Both flanks of this slider are open above the base, and each needs closing up to the slot that the carriage's neck runs in. Measure from the mounting face (y) and centre plane (x).

The base offers a vertical seat at x 33.3 from y 28.5 up to its wall top at y 37, with M3 threads at y 33.5, 90 mm from each end. End blocks stand 328 mm apart. The neck is 18 mm to each side, and the carriage's wings pass at y 60.8. A steel dust strip, 48 mm wide, lies at y 60 over the slot and is held by a magnet strip of 3 x 1.5 mm that you must house. A motor unit beside the body can come as near as x 37 and hides the first 76 mm.

Loads are only those of handling. Quantity: 4,000 a year, two to a slider.

This is a long, constant section with a groove in it, which is what extrusion does best. I use 6063-T6, sawn to 327.6 mm for 0.2 mm of air at each end, counterbored and anodised.

The wall is 1.8 mm thick, or 1.6 mm at its thinnest, in the bend near y 41.5, and curves from x 36.5 to a flat lip at y 60. The lip ends at x 19, 1 mm from the neck, so the dust strip overlaps it by 5 mm. It is 3 mm thick, because the magnet's groove takes 1.5 mm of it.

At the foot the wall thickens to 3.2 mm against the base's seat. That sinks a low M3 head flush in a 1.7 mm counterbore and leaves 1.5 mm under it. A ledge rests on the base's wall top and sets the height. The two holes are symmetrical about the middle, so the same piece turned round fits the other flank. Both screws lie clear of the motor unit.

CAD program (CadQuery, mm):

```python
"""Side cover, as it sits on the +x flank: x and y as in the brief, z along the cover from its middle."""

import cadquery as cq

BASE_LENGTH = 328
BODY_WIDTH = 73
BODY_HEIGHT = 60
SHOULDER_Y = 42
SHOULDER_IN = 7
SHOULDER_R = 25
TOP_R = 5
CLEAR = {2: 2.2, 3: 3.4, 4: 4.5}  # ISO 273 medium; fine for M2
WALL_TOP = 37
REBATE_X = 33.3
REBATE_Y = 28.5
WALL_SCREW_Y = 33.5
SIDE_SCREW_IN = 90  # past the motor unit, so that a side cover comes off with the motor fitted
SIDE_SCREW_Z = (SIDE_SCREW_IN, BASE_LENGTH - SIDE_SCREW_IN)
SIDE_GAP, SIDE_WALL, SLOT_X, LIP_THICK, LEDGE_X, LEDGE_THICK = 0.2, 1.8, 19, 3, 31, 1.5
SIDE_LENGTH = BASE_LENGTH - 2 * SIDE_GAP
MAGNET_X = 22
MAGNET_THICK = 1.5
MAGNET_GROOVE = 3.2
LOW_HEAD_BORE, LOW_HEAD_DEPTH = 6.5, 1.7


def profile(corners):
    """A flat face through corners (x, y) or (x, y, radius)."""
    points = [c[:2] for c in corners]
    sketch = cq.Sketch().polygon(points + points[:1])
    for x, y, *radius in corners:
        if radius:
            sketch = sketch.reset().vertices(cq.selectors.NearestToPointSelector((x, y, 0))).fillet(radius[0])
    return sketch.reset()


def side_cover_section():
    side, top, under = BODY_WIDTH / 2, BODY_HEIGHT, BODY_HEIGHT - LIP_THICK
    groove = [(MAGNET_X + a * MAGNET_GROOVE / 2, top - b * MAGNET_THICK) for a, b in ((1, 0), (1, 1), (-1, 1), (-1, 0))]
    return profile([
        (REBATE_X, REBATE_Y + SIDE_GAP, 0.4), (side, REBATE_Y + SIDE_GAP, 0.5), (side, SHOULDER_Y, SHOULDER_R), (side - SHOULDER_IN, top, TOP_R), *groove,
        (SLOT_X, top, 0.5), (SLOT_X, under, 0.5), (side - SHOULDER_IN - SIDE_WALL / 2, under, TOP_R - SIDE_WALL), (side - SIDE_WALL, SHOULDER_Y - SIDE_WALL / 5, SHOULDER_R / 2),
        (side - SIDE_WALL, WALL_TOP + LEDGE_THICK, 0.5), (LEDGE_X, WALL_TOP + LEDGE_THICK, 0.5), (LEDGE_X, WALL_TOP, 0.5), (REBATE_X, WALL_TOP)])


SIDE_HOLES = [(WALL_SCREW_Y, z - BASE_LENGTH / 2) for z in SIDE_SCREW_Z]

cover = (
    cq.Workplane("XY")
    .placeSketch(side_cover_section())
    .extrude(SIDE_LENGTH / 2, both=True)
    .copyWorkplane(cq.Workplane("YZ", origin=(BODY_WIDTH / 2, 0, 0)))
    .pushPoints(SIDE_HOLES)
    .cboreHole(CLEAR[3], LOW_HEAD_BORE, LOW_HEAD_DEPTH)
)

result = cover
```
